An encoder reads the angle of a motor shaft from a disc magnet on its rear end. I need the piece that joins the two.

Measure from the shaft's last shoulder, rearward. The tail is 4 mm in diameter and 4 long; the shoulder is 5 across. The magnet is 6 × 2.5, magnetised across its diameter, and its free face must lie at 7, where the chip expects it. The holder turns at up to 3,060 rpm inside a fixed tube of 8.8 mm bore.

The magnet must run true to the shaft, and nothing around it may bend its field. One more condition: another part is later pressed onto the shaft's front end, and a prop must then reach the end of the tail through this holder. The magnet goes in after that.

It is dry and indoors, with no load to speak of. Plan for 1,500 a year.

Steel would draw the magnet's field aside, so the holder is brass, which also turns cleanly.

It is a sleeve 7 mm long that stops against the shaft's shoulder, and its length alone puts the magnet's face at the right height. The 4.02 bore slides on the tail with room for retaining compound. It opens into a pocket 6.04 across and 2.5 deep, where the magnet is bonded flush. Bore and pocket are cut in one chucking, so magnet and shaft share an axis.

The bore runs right through to the pocket. Until the magnet is in, a prop thinner than 4 mm can pass and bear on the shaft itself, and the bond carries none of the pressing force. The tail ends 0.5 mm short of the magnet, so it can't hold it off its seat.

An outside of 8 mm leaves 0.4 of air in the tube and a wall of almost 1 mm round the magnet.

The part in CadQuery (millimetres):

```python
"""Magnet holder. The magnet's free face lies at z = 0 and the shaft's shoulder at z = 7: z runs forward, against the brief's measure."""

import cadquery as cq

EDGE = 0.3
PILOT_PLAY = 0.02
BOND_GAP = 0.04
TAIL_D = 4
HOLDER_D, HOLDER_H, HOLDER_BORE, MAGNET_D, MAGNET_H = 8, 7, TAIL_D + PILOT_PLAY, 6, 2.5

holder = (
    cq.Workplane("XY")
    .circle(HOLDER_D / 2)
    .extrude(HOLDER_H)
    .faces(">Z").edges().chamfer(EDGE)
    .faces(">Z").workplane().hole(HOLDER_BORE)
    .faces(">Z").edges(cq.selectors.RadiusNthSelector(0)).chamfer(0.1)
    .faces("<Z").workplane().hole(MAGNET_D + BOND_GAP, MAGNET_H)
    .faces("<Z").edges().chamfer(0.2)
)

result = holder
```
